In a programming fixture, rods of equal length come down on a circuit panel and on the sprung carrier under it, and the carrier needs raised landing places. Each place is centred 9.5 mm inside the edge of the carrier, a plate 6 mm thick, and 6.5 mm outside the edge of the panel, whose top is 11.6 mm above the carrier. The rod's tip is 4 mm across. One block may take the force for a whole carrier, 32 N. Along the edge, 14 mm from the centre, a sensor's 5 mm wide beam must reach the panel. Nothing here may scratch or short a board. There are eight in a cell, built to order: 24,000 a year at most.

Equal rods mean that the block's top must be level with the panel's, so it is 11.6 mm high. Acetal cannot short a board, and under a 4 mm tip 32 N presses with only 2.5 MPa.

It is laser cut from 10 mm sheet, lying on its side, so the profile with its two 3 mm rounded top corners comes out in one cut. The sheet's thickness becomes the block's width: 5 mm each side of centre leaves 1.5 mm to the panel and 4.5 mm to the carrier's edge.

The length is 18 mm. Its end is then 9 mm from the centre, and the sensor's beam, which starts at 11.5, passes with 2.5 mm to spare.

Two M3 threads, 9 mm apart and 7 mm deep, take screws from under the carrier. Two screws keep the block from turning against the panel, whose edge is only 6.5 mm from the block's centre, while the block's ends are 9 mm from it.

The part in CadQuery (millimetres):

```python
"""Push block. Its top is level with the panel's. It is cut lying on its side."""

import cadquery as cq

PITCH = {3: 0.5}
PANEL = (180, 180, 1.6)
REST_H = 10
PUSH_BLOCK, PUSH_BLOCK_SCREWS, BLOCK_THREAD = (18, 10, REST_H + PANEL[2]), (-4.5, 4.5), 7  # the panel sensor looks past its end


def tap_drill(m):
    return round(m - PITCH[m], 2)


def tapped(body, plane, points, m, depth):
    """Blind threads, with the tap drill's run-on."""
    return (
        body.copyWorkplane(cq.Workplane(plane))
        .pushPoints(points)
        .circle(tap_drill(m) / 2)
        .cutBlind(-(depth + 1.6 * PITCH[m]))
        .copyWorkplane(cq.Workplane(plane))
        .pushPoints(points)
        .circle(m / 2)
        .cutBlind(-depth)
    )


length, t, h = PUSH_BLOCK
piece = (
    cq.Workplane("XY")
    .box(length, h, t, centered=(True, False, False))
    .edges("|Z and >Y")
    .fillet(3)
)
piece = tapped(piece, "XZ", [(x, t / 2) for x in PUSH_BLOCK_SCREWS], 3, BLOCK_THREAD)

result = piece
```
